The lower half of a small camera case under a toy aircraft closes against a lid at z = 0; 30,000 a year. Measured from the tilt axis of the camera head, y forward, the lid is 33.4 mm wide from y = -45 to -7 and has four 4 mm bosses at (±11.3, -12.5) and (±11.3, -39.5), reaching down to z = -0.6, for 1.7 x 6 screws from below. Between the halves lie a recorder board, 16 x 32.2 x 0.8 mm, its top at z = 0 and its rear edge at y = -43.6, with parts down to z = -2.4 and an 11 mm wide memory card leaving at the back from z = -2.1 to -1.1; and the head, 18 mm wide, on 3 mm pins reaching x = ±12.4, each with an O-ring of 1 mm cord that must hold the angle. Two tongues behind the head, at x = ±5.8, must land at z = -3.6 when it is level.

This is a shallow tray with bearings at its front, so I mould it in ABS with 1.2 mm walls, parted at the joint with the lid. At 4.8 mm deep, its floor lies at z = -3.6 inside, exactly where the tongues must stop; a window in the front wall lets them in.

Two cheeks reach forward and carry the lower half of each eye, 3.2 mm for the 3 mm pins. Beside the head each eye widens to 4.6 mm. The O-ring is 5 mm across when free, so closing the case squeezes it by 0.2 mm all round, and that friction holds the tilt.

The recorder lies on two ledges with its underside at z = -0.8, and a low wall stops it from creeping forward. A slot in the back passes the card. The lid's bosses sink 0.6 mm into the base and locate it, and the screw heads disappear in wells. The lower side edges are bevelled.

CAD program (build123d, mm):

```python
"""Camera base."""

import math
from build123d import *

WALL = 1.2  # of the hard mouldings
DRAFT = 1
SLIM_DRAFT = 0.6  # on long tubes and ribs
SHUT_OFF = 4  # the lean of a window's sides
INSIDE_R = 0.4
SCREW = (1.7, 6, 3.2, 1.4)
CLEAR_D = 2
BOSS_D = 4
CASE_W, CASE_FRONT, CASE_BACK, CASE_CORNER, LID_H, BASE_H = 33.4, -7, -45, 3, 5.8, 4.8
CASE_BEVEL, BASE_CORNER = (4, 3.2), 0.8  # the base stands out as a ledge under the lid's cut corners
CASE_PILOT = 0.6  # the lid's bosses sink so far into the base
CHEEK_X, CHEEK_T, CHEEK_END, CHEEK_R = 9.3, 3.3, 5, 3.5
EYE_D = 3.2
PIN_D = 3
CORD = 1
CORD_SQUEEZE = 0.2
CASE_SCREWS = [(sx * 11.3, y) for sx in (1, -1) for y in (CASE_FRONT - 5.5, CASE_BACK + 5.5)]
CHEEK_SLOT, LEAD_NOTCH, LEAD_X = (1.2, 5.5), (2.6, 0.55), -7.8  # the notch in the lid pinches the camera's lead against the base
STOP_X = 5.8
STOP_W = 1.6
RECORDER = (16, 32.2, 0.8)
CARD = (11, 15, 1)
CARD_Z = -2.1
RECORDER_Y = CASE_BACK + WALL + 0.2 + RECORDER[1] / 2
LEDGE = (1, 17)


def level(z, way=1):
    """A sketch plane at height z that faces up (1) or down (-1)."""
    return Plane((0, 0, z), x_dir=(1, 0, 0), z_dir=(0, 0, way))


def lean(height, angle=DRAFT):
    return abs(height) * math.tan(math.radians(angle))


ON_BASE = (Align.CENTER, Align.CENTER, Align.MIN)


def post(d, z0, z1, at=((0, 0),), draft=DRAFT, mode=Mode.ADD):
    """Round bosses or core pins that are d across at z0 and taper toward z1."""
    low, high = (d / 2, d / 2 - lean(z1 - z0, draft))[:: 1 if z1 > z0 else -1]
    with Locations(*[(x, y, min(z0, z1)) for x, y in at]):
        if draft:
            Cone(low, high, abs(z1 - z0), align=ON_BASE, mode=mode)
        else:
            Cylinder(d / 2, abs(z1 - z0), align=ON_BASE, mode=mode)


def bore(d, z0, z1, at=((0, 0),), draft=0):
    post(d, z0, z1, at, draft, Mode.SUBTRACT)


def block(size, z0, z1, at=((0, 0),), draft=0, mode=Mode.ADD):
    """Rectangular pads or pockets that have this size at z0 and taper toward z1."""
    way = 1 if z1 > z0 else -1
    with BuildSketch(level(z0, way), mode=Mode.PRIVATE) as plan:
        with Locations(*[(x, y * way) for x, y in at]):
            Rectangle(*size)
    extrude(plan.sketch, amount=abs(z1 - z0), taper=draft, mode=mode)


def case_body(way, inset=0):
    """The outside (inset 0) or the room of the camera's lid (way 1) or base (way -1), without the cheeks."""
    height, half = (LID_H if way > 0 else BASE_H) - inset, CASE_W / 2 - inset
    front, back = CASE_FRONT - inset, CASE_BACK + inset
    corner = CASE_CORNER - 0.6 * inset if way > 0 or inset else BASE_CORNER
    with BuildPart() as body:
        with BuildSketch(level(0, way)):
            outline = [(half, back), (half, front - corner), (half - corner, front)]
            Polygon(*[(x, way * y) for x, y in (outline + [(-x, y) for x, y in outline[::-1]])[::way]], align=None)
        extrude(amount=height, taper=DRAFT)
        for side in (1, -1) if way < 0 else ():
            split(bisect_by=Plane((side * (CASE_W / 2 - CASE_BEVEL[0]), 0, -BASE_H), z_dir=(-side * CASE_BEVEL[1], 0, CASE_BEVEL[0])).offset(inset))
    return body.part


def case_hollows(way):
    """The room in lid or base: with half an eye and a core slot in each cheek, the window for the head's tongues, and the notch for the lead or the card."""
    height = LID_H if way > 0 else BASE_H
    with BuildPart() as hollows:
        add(case_body(way, WALL))
        fillet(hollows.faces().sort_by(Axis.Z)[-1 if way > 0 else 0].edges(), INSIDE_R)
        block((2 * STOP_X + STOP_W + 1.5, 3), 0, way * (height - WALL), [(0, CASE_FRONT - 1)], SHUT_OFF)
        block(CHEEK_SLOT, 0, way * (height - 2), [(side * (CHEEK_X + CHEEK_T / 2), CASE_FRONT + 0.5) for side in (1, -1)], SLIM_DRAFT)
        Cylinder(EYE_D / 2, CASE_W, rotation=(0, 90, 0))
        Cylinder(PIN_D / 2 + CORD - CORD_SQUEEZE, 2 * (CHEEK_X + CORD + 0.1), rotation=(0, 90, 0))
        if way > 0:
            block((LEAD_NOTCH[0], 2 * WALL), 0, LEAD_NOTCH[1], [(LEAD_X, CASE_BACK + WALL)])
        else:
            block((CARD[0] + 1, 2 * WALL), 0, CARD_Z - 0.3, [(0, CASE_BACK + WALL)])
    return hollows.part


def case_half(way):
    """What lid and base share: the shell and its two cheeks."""
    height = LID_H if way > 0 else BASE_H
    with BuildPart() as half:
        block((CHEEK_T, CHEEK_END - CASE_FRONT + 1), 0, way * height, [(side * (CHEEK_X + CHEEK_T / 2), (CHEEK_END + CASE_FRONT - 1) / 2) for side in (1, -1)], DRAFT)
        fillet(half.edges().filter_by(Axis.X).group_by(Axis.Z)[-1 if way > 0 else 0].group_by(Axis.Y)[-1], CHEEK_R)
        add(case_body(way))
        add(case_hollows(way), mode=Mode.SUBTRACT)
    return half.part


well_d, floor, stop_y = SCREW[2] + 0.6, WALL - BASE_H, RECORDER_Y + RECORDER[1] / 2 + 0.7
with BuildPart() as base:
    post(well_d + 2.2, -BASE_H, 0, CASE_SCREWS)
    add(case_body(-1), mode=Mode.INTERSECT)
    add(case_half(-1))
    block(LEDGE, floor, -RECORDER[2], [(side * (RECORDER[0] / 2 - 0.6), (CASE_FRONT + CASE_BACK) / 2) for side in (1, -1)])
    block((2 * CASE_SCREWS[0][0], 1.1), floor, 0, [(0, stop_y)], SLIM_DRAFT)
    bore(well_d, -BASE_H, -WALL - CASE_PILOT, CASE_SCREWS, DRAFT)
    bore(BOSS_D, 0, -CASE_PILOT, CASE_SCREWS)
    bore(CLEAR_D, -BASE_H, 0, CASE_SCREWS)

result = base.part
```
